- Carries a valve stem close to the disc, one bush on each side of it.
- Stem: 12.6 mm, stainless steel, turning 90° a few times an hour.
- Housing: a 15 mm reamed bore in an iron body. It ends at a shoulder 38.5 mm from the pipe axis, beyond which a 13 mm hole goes on. The reamer leaves a short run-out above the shoulder.
- The bore is open for at least 16 mm from the shoulder outward.
- Load: 2.5 kN across each bush, held for months with the valve shut.
- Damp, with no relubrication.
- 6000 a year.

A slow stem under a standing load needs a bearing that doesn't creep. Over 16 mm of length the pressure is 2500/(12.6 × 16) = 12 MPa. Plain PTFE would creep under that; phosphor bronze holds it. The bush is a short plain ring, turned from tube.

The outside is 15.06 mm, for a 0.06 mm press fit. The bore is made 12.75 mm: even if it closes by the whole interference, 0.09 mm of play is left on the stem.

Each end has a nose 1.1 mm long, starting at 14.3 mm. It leads the bush in and passes the reamer's run-out, so the end face reaches the shoulder. Both ends are alike, so it can't be pressed in the wrong way round. Chamfers of 0.3 mm open the bore for the stem.

CAD program (OpenSCAD, mm):

```openscad
// Stem bush.

$fn = 96;

STEM_D = 12.6;
STEM_BORE = 15;
STEM_BUSH_L = 16;
STEM_PLAY = 0.15;
BUSH_PRESS = 0.06;
SMALL_LEAD = 0.3;

function reversed(list) = [for (i = [len(list) - 1 : -1 : 0]) list[i]];

// A solid of revolution through [diameter, height].
module turned(profile) {
    rotate_extrude()
        polygon([for (p = profile) [p[0] / 2, p[1]]]);
}

// The profile of a round with a chamfer at each end; a negative lead opens a bore's mouths.
function chamfered(d, length, lead) = [
    [d - 2 * lead, 0],
    [d, abs(lead)],
    [d, length - abs(lead)],
    [d - 2 * lead, length]
];

// Each end has a nose that leads in, and passes the reamer's run-out down to the shoulder.
function bush_outside(seat) =
    let (nose = [[seat - 0.7, 0], [seat - 0.55, 0.6], [seat + BUSH_PRESS, 1.1]])
    concat(nose, [for (p = reversed(nose)) [p[0], STEM_BUSH_L - p[1]]]);

STEM_BUSH_BORE = chamfered(STEM_D + STEM_PLAY, STEM_BUSH_L, -SMALL_LEAD);

turned(concat(bush_outside(STEM_BORE), reversed(STEM_BUSH_BORE)));
```
